The rope guide of a winch has a steel channel as its frame, and two level rollers need an end plate on each side of it. That makes 20,000 plates a year. Measure depth from the channel's back. Its wall is 4.76 mm thick, its flanges are 104.5 apart inside and reach well past the plates, and the inner corners have a radius of 4.76. The back has a window for the rope, 56 high about the middle, which runs out just past both plates. An upright roller turns in front of each plate, from depth 45 on. The roller pins are 14.29 across, at depth 27 and 29 mm above and below the middle; they must slide in from outside and are held by clips. With the rope at one end of a roller, a plate takes about 7 kN from one pin, mostly toward the nearer flange. It lives in mud and road salt.

The plate is a flat stamping in S235, welded into the channel, and the whole frame is zinc-plated afterwards so that the welds are covered too. It is 4.76 thick like the channel, so both come from the same sheet. One pin then presses with 7 kN / (14.29 x 4.76) = 103 MPa, well below the yield of 235.

It nearly fills the space between the flanges and rests against the back above and below the window, for some 20 mm at each end, so a push to the rear passes straight into the channel. It is 104.0 high: at 104.48, exactly as much as the space, it would jam in any channel that is bent a little tight. The welds bridge the gap of about 0.25 at each flange and carry the load across it. Along 28 mm of the nearer flange, with a throat of 3, they see 7 kN / (28 x 3) = 83 MPa, which S235 bears in shear too. The two rear corners are cut off by 4.76 to clear the bends. In front it goes on to a depth of 41: this leaves 6.6 mm of steel in front of the pin holes and about 4 mm of air to the upright roller. The front corners are cut by 3.

The holes are 14.7, so that the pins still slide in after welding and plating.

The model, in CadQuery:

```python
"""Fairlead cheek."""

import cadquery as cq

FAIR_H = 114
FAIR_T = 4.76
FAIR_DEPTH = 38
PIN_HOLE = 14.7
LEVEL_OUT = 27
LEVEL_PITCH = 58
CHEEK_X = 102
CHEEK_OUT = 41
CHEEK_PLAY = 0.24  # at each flange, for a channel bent a little tight; the welds bridge it
GAP = {"long": 2 * CHEEK_X, "short": FAIR_H - 2 * FAIR_T}


def cheek_outline():
    half, ease = GAP["short"] / 2 - CHEEK_PLAY, FAIR_T
    side = [(FAIR_T, half - ease), (FAIR_T + ease, half), (FAIR_DEPTH, half), (CHEEK_OUT, half - CHEEK_OUT + FAIR_DEPTH)]
    return [(x, -y) for x, y in side] + side[::-1]


cheek = (
    cq.Workplane("XY")
    .polyline(cheek_outline())
    .close()
    .pushPoints([(LEVEL_OUT, -LEVEL_PITCH / 2), (LEVEL_OUT, LEVEL_PITCH / 2)])
    .circle(PIN_HOLE / 2)
    .extrude(FAIR_T)
)

result = cheek
```
